Between a gantry loader's ram and the upright plate that carries its wrist, a joining piece is needed that can be taken off and put back without re-teaching. The ram's end is 56 mm square with four M6 threads at 40 x 40 mm and two 5 mm dowel holes at x ±8, y 23.5 mm from its centre. The upright plate hangs below, 12 mm thick and 64 mm wide, its inner face flush with the ram's side at x 28; in its top edge are M5 threads at y ±10 and dowel holes at y ±22 mm. Hand and part weigh 6 kg, act up to 145 mm below the ram and are accelerated sideways at 31 m/s². Oil and coolant reach it. Yearly quantity: 60.

Everything here hangs on the end of a long ram, so I keep the piece light: 6061 plate milled to 12 mm, 72 x 64 mm, anodised with its fits masked.

It extends 12 mm beyond the ram on one side. The M5 screws for the upright plate drop in there from above, beside the ram, and stay reachable.

The four M6 heads are sunk 7 mm from below, clear of the wrist.

Sideways, the load is 6 x 31 x 0.145 = 27 N m. At the ram, two screws share 27,000 / 48 = 560 N. The upright plate's screws are only 6 mm from its edge, so each is pulled with 6 x 31 x 133 / 6 / 2 = 2.1 kN. Tightened to about 6 kN, they hold.

Position comes from dowels. Each joint has one round pin and one diamond pin, so a small error in hole spacing cannot jam it, and the hand returns to its place.

CAD program (CadQuery, mm):

```python
"""Wrist flange."""

import cadquery as cq

PLATE_T = 12  # milled aluminium plates
CLEAR = {3: 3.4, 4: 4.5, 5: 5.5, 6: 6.6, 8: 9, 12: 14}
COUNTERBORE = {4: 8, 5: 10, 6: 11}
SINK = 7  # depth of the counterbores
DOWEL_D = 5
DOWEL_SINK = 7
SHORT_DOWEL_L = 10
SHORT_SINK, DOWEL_PRESS = SHORT_DOWEL_L / 2, 0.02  # the hole that keeps a pin is reamed so much under size


def grid(across, along, x=0, y=0):
    """The four corners of a rectangle about x, y, anticlockwise from the lower left."""
    return [(x + i * across / 2, y + j * along / 2) for i, j in ((-1, -1), (1, -1), (1, 1), (-1, 1))]


RAM = 56
RAM_PORTS, RAM_DOWELS = grid(40, 40), [(-8, 23.5), (8, 23.5)]
WRIST_W = 64
WRIST_R = 4
CHEEK_SCREW_Y = (-10, 10)
CHEEK_DOWEL_Y = (-22, 22)


def on(body, side, points):
    """Places on the top (">Z") or the bottom ("<Z") of a plate."""
    return body.faces(side).workplane(origin=(0, 0, 0)).pushPoints(points)


def ream(places, d, depth):
    """Blind H7 holes for dowels, drilled small and a little deeper."""
    return places.cboreHole(round(d - 0.2, 1), d, depth, depth + 0.5)


def pin_seat(places, d=DOWEL_D, depth=SHORT_SINK):
    """The pin is pressed in to the floor."""
    return ream(places, d - DOWEL_PRESS, depth)


CHEEK_SCREWS, CHEEK_DOWELS = ([((RAM + PLATE_T) / 2, y) for y in ys] for ys in (CHEEK_SCREW_Y, CHEEK_DOWEL_Y))

t = PLATE_T
flange = (
    cq.Workplane("XY", origin=(-WRIST_W / 2, 0, 0))
    .box((WRIST_W + RAM) / 2 + t, WRIST_W, t, centered=(False, True, False))
    .edges("|Z")
    .fillet(WRIST_R)
)
flange = on(flange, "<Z", RAM_PORTS).cboreHole(CLEAR[6], COUNTERBORE[6], SINK)
flange = ream(on(flange, ">Z", RAM_DOWELS[:1]), DOWEL_D, DOWEL_SINK)
flange = on(flange, ">Z", CHEEK_SCREWS).hole(CLEAR[5])
flange = pin_seat(on(flange, ">Z", RAM_DOWELS[1:]))
flange = pin_seat(on(flange, "<Z", CHEEK_DOWELS))

result = flange
```
